Eight contact springs of an RJ45 socket have to be held in line under a circuit board while they are soldered, and afterwards while plugs drag on them. Design the piece that does it. Datum: x from the socket's middle, y from its face, z up, in mm.
- Spring legs: 0.5 wide, 0.4 thick, pitch 1.02, running along y with undersides at z 12.9. They turn up into the board at y 8.6 and 10.6 in turn.
- Board: underside z 13.7, 0.8 thick; two holes of 1.2 at (-4.7, 10) and (4.7, 8.5).
- Room: a slot about 12.1 wide with its floor at z 11.85; the next piece starts at y 11.7. The springs' bows need the space ahead of y 5.
- Load: 7 N rearward from all springs together.
- Wave soldering nearby; V-0; -40 to 80 °C.
- 2,000,000 a year, fitted to the springs from the rear.

Solder heat rules out the cheaper resins, so this is glass-filled, flame-retardant PBT, from a plain two-plate mould.

It is a flat block, 11.8 wide and 1.7 high, that fills the space under the board. Eight grooves, 0.55 wide, run right through it, so the legs slide in from one end whatever their length. The play is 0.025 a side.

The legs must not drop out before soldering. Over the front 1.3 mm the ribs between the grooves are moulded 0.65 higher than the legs and pressed down with a hot bar. They flow into a strip 0.3 thick across all eight. It ends 0.1 below the board, so the block still seats flat.

Two pegs of 1.3 press into the 1.2 holes and hold the block to the board. Their tips are chamfered by 0.2. They don't carry the drag: the grooves are open behind the legs, so the 7 N reaches the board through the eight soldered tails. That is about 0.9 N each, a light load for a soldered pin.

The model, in FreeCAD:

```python
"""Contact carrier. Its grooves space the springs' legs, over which its ribs are staked with a hot bar; two pegs are pressed into the board.
x and y are the socket's; z counts from the block's underside, which lies at the socket's z 12."""

from math import radians, tan
import FreeCAD as App
import Part
from FreeCAD import Vector

DRAFT = 0.6
SLOPE = tan(radians(DRAFT))
PITCH = 1.02
PIN_X = [(pin - 3.5) * PITCH for pin in range(8)]
BOARD_Z = 13.7
BOARD_T = 0.8
NOSE_X = 5.9
PEGS = [(-4.7, 10), (4.7, 8.5)]
SPRING_T = 0.4
SPRING_R = 0.8
BOW_Z = 12.1
LEG_Z = BOW_Z + SPRING_R
CARRIER_Y, CARRIER_Z, GROOVE_W, STAKE_L, STAKE_T, PEG_D, PEG_H = (6.4, 11.1), 12, 0.55, 1.3, 0.3, 1.3, BOARD_T
PEG_CHAMFER = 0.2


def span(u0, u1, v0, v1, z):
    """A rectangle between limits."""
    return Part.makePlane(u1 - u0, v1 - v0, Vector(u0, v0, z))


staked = True

height, floor, (front, rear) = BOARD_Z - CARRIER_Z, LEG_Z - CARRIER_Z, CARRIER_Y
legs, reach = floor + SPRING_T, PIN_X[-1] + PITCH - GROOVE_W / 2

# The wedge narrows along its y, which is then turned up to z
inset = height * SLOPE
carrier = Part.makeWedge(
    -NOSE_X, 0, -rear, -rear + inset, -NOSE_X + inset,
    NOSE_X, height, -front, -front - inset, NOSE_X - inset,
).rotated(Vector(0, 0, 0), Vector(1, 0, 0), 90)

strip = span(-reach, reach, front + legs * SLOPE, front + STAKE_L, legs)
carrier = carrier.cut(strip.extrude(Vector(0, 0, height)))
bar = strip.extrude(Vector(0, 0, STAKE_T if staked else STAKE_T * PITCH / (PITCH - GROOVE_W)))
if not staked:
    carrier = carrier.fuse(bar)

grooves = [
    span(x - GROOVE_W / 2, x + GROOVE_W / 2, front, rear, floor).extrude(Vector(0, 0, height))
    for x in PIN_X
]
carrier = carrier.cut(grooves)
if staked:
    carrier = carrier.fuse(bar)

pegs = []
for x, y in PEGS:
    shoulder = height + PEG_H - PEG_CHAMFER
    pegs.append(Part.makeCylinder(PEG_D / 2, PEG_H - PEG_CHAMFER, Vector(x, y, height)))
    pegs.append(Part.makeCone(PEG_D / 2, PEG_D / 2 - PEG_CHAMFER, PEG_CHAMFER, Vector(x, y, shoulder)))

result = carrier.multiFuse(pegs).removeSplitter()
Part.show(result)
```
